Design the replaceable cutting edge for a demolition grapple's shell. Two shells close until their edges meet, in concrete, brick and steel scrap.

The seat is a flat plate, 576 mm wide, with six 17.5 mm holes at 100 mm pitch for M16 screws. It lies on the shell's outside, so whatever the shells grip pushes the edge off it. From that row of holes the seat runs 45 mm forward and 85 mm back. The cutting edge must lie 70 mm forward of the row, in the plane of the seat, to meet the other one. The shell's side cheeks rise beside the seat from 75 mm behind the row. The shell is 600 mm wide over its cheeks, and the edge should cover them.

One edge may take 77 kN. Nothing may stand out that rubble can shear off. It should last as long as possible between replacements, and be changed on site. 300 a year, plus spares.

To get two lives from one piece, the blade is symmetrical about its screws: 70 mm to each side, 140 in all, with both long edges bevelled. When the front edge is worn, it is turned round. The rear edge then stays 5 mm clear of the cheeks.

Wear steel 450 HB, 20 mm thick, laser-cut to 600 mm so that it covers the cheeks. Each bevel is milled over 25 mm and leaves a 4 mm land, because a knife edge would chip on concrete. Where the blade leaves its seat it still has its full 20 mm. The grip pushes it off the seat, so it bends most at the screws: 77 kN × 70 mm on the 30 cm³ that the countersunk holes leave gives 180 MPa, and this steel yields at about 1200. The rear edge bears on the seat 70 mm behind the row, so the six screws share twice the load, 154 kN or 26 kN each, which an M16 carries with ease.

The six holes are countersunk at 90 degrees to 34 mm, so the M16 heads lie flush with the surface and rubble slides over them.

CAD program (FreeCAD, mm):

```python
"""Blade. Reversible: both long edges are bevelled."""

import FreeCAD as App
import Part
from FreeCAD import Vector

SHELL_WIDTH = 600
BLADE_WIDTH = 140
BLADE_T = 20
BLADE_BEVEL, BLADE_LAND = 25, 4
BLADE_SCREWS, BLADE_PITCH = 6, 100
BLADE_HOLE, BLADE_SINK = 17.5, 34

half = BLADE_WIDTH / 2
points = [
    (-half, 0),
    (half, 0),
    (half, BLADE_LAND),
    (half - BLADE_BEVEL, BLADE_T),
    (BLADE_BEVEL - half, BLADE_T),
    (-half, BLADE_LAND),
]
profile = Part.makePolygon([Vector(x, -SHELL_WIDTH / 2, z) for x, z in points + points[:1]])
blade = Part.Face(profile).extrude(Vector(0, SHELL_WIDTH, 0))

sink_depth = BLADE_SINK / 2  # 90 degree countersink, down to its tip
for i in range(BLADE_SCREWS):
    y = (i - (BLADE_SCREWS - 1) / 2) * BLADE_PITCH
    blade = blade.cut(Part.makeCylinder(BLADE_HOLE / 2, BLADE_T, Vector(0, y, 0)))
    blade = blade.cut(Part.makeCone(0, BLADE_SINK / 2, sink_depth, Vector(0, y, BLADE_T - sink_depth)))

result = blade.removeSplitter()
Part.show(result)
```
